The nose camera of a rain-going drone looks out through an oval opening where the two body shells meet. This part fills the opening and carries window and camera. Datum: centre of its outer face, depths inward.
- Opening: 25.6 x 17.1 with round ends, in a wall 1.0 thick. The seam runs along its length, and the shells close round the part from both sides.
- Window: glass disc, 14.8 x 0.5, to lie just below the outer face.
- Camera: 5.5 g, lens barrel 13.2 across with its front at depth 1.1. Two ears, 1.5 thick with 1.8 holes, are 20 apart along the opening's length; their front faces lie at depth 8.
- No stray reflections into the lens.
- Must not push out or in when knocked; IP55.
- 2,000 a year.

Window, camera and opening all have to line up, so one moulding locates all three. I choose black polycarbonate: it is tough in a part that takes knocks, and black keeps reflections down.

The plate is 25.5 x 17 and fills the opening with 0.05 all round for sealant. A recess 14.9 wide and 0.6 deep takes the glass 0.1 below the face, which spares it scratches. That leaves 1.05 of plastic beside the glass, enough to fill. Behind it a 13.5 bore clears the lens.

At both ends a flange stands 0.65 beyond the plate, behind the shell's wall, so the part can't be pulled out. Against a push inward only the sealant holds it, so that needs a test.

Two posts reach back to depth 8 for the camera's ears. They are 3.4 across at the tip, with 1.3 holes 5 deep for thread-forming screws, and drafted so they leave the mould.

The part in OpenSCAD (millimetres):

```openscad
// Nose bezel.

$fn = 96;

eps = 0.01;
SIDES = [1, -1];
DRAFT = 0.7;
PILOT = 1.3;
BOSS = 3.4;
WALL = 1.0;
// the glass leaves the bezel a wall that fills
BEZEL_W = 17;
BEZEL_L = 25.5;
NOSE_GLASS = 14.8;
GLASS_T = 0.5;
// M12 lens holder
CAMERA_EARS = 20;
CAMERA_SEAT = 8;
LENS_D = 13.2;

// A slot along y, measured over its round ends.
module slot(length, width) {
    hull()
        for (s = SIDES)
            translate([0, s * (length - width) / 2])
                circle(d = width);
}

// A round boss that hangs down from z = 0 and is d across at its free end.
module post(d, length, draft = DRAFT) {
    translate([0, 0, -length])
        cylinder(r1 = d / 2, r2 = d / 2 + length * tan(draft), h = length);
}

difference() {
    union() {
        translate([0, 0, -WALL - 0.2])
            linear_extrude(WALL + 0.2)
                slot(BEZEL_L, BEZEL_W);

        // Flange and camera posts
        translate([0, 0, -WALL - 0.8])
            linear_extrude(0.8)
                slot(BEZEL_L + 1.3, BEZEL_W - 4);
        for (s = SIDES)
            translate([0, s * CAMERA_EARS / 2, -WALL])
                post(BOSS, CAMERA_SEAT - WALL);
    }

    for (s = SIDES)
        translate([0, s * CAMERA_EARS / 2, -CAMERA_SEAT - eps])
            cylinder(d = PILOT, h = 5 + eps);
    cylinder(r = LENS_D / 2 + 0.15, h = 6, center = true);
    translate([0, 0, -GLASS_T - 0.1])
        cylinder(d = NOSE_GLASS + 0.1, h = GLASS_T + 0.1 + eps);
}
```
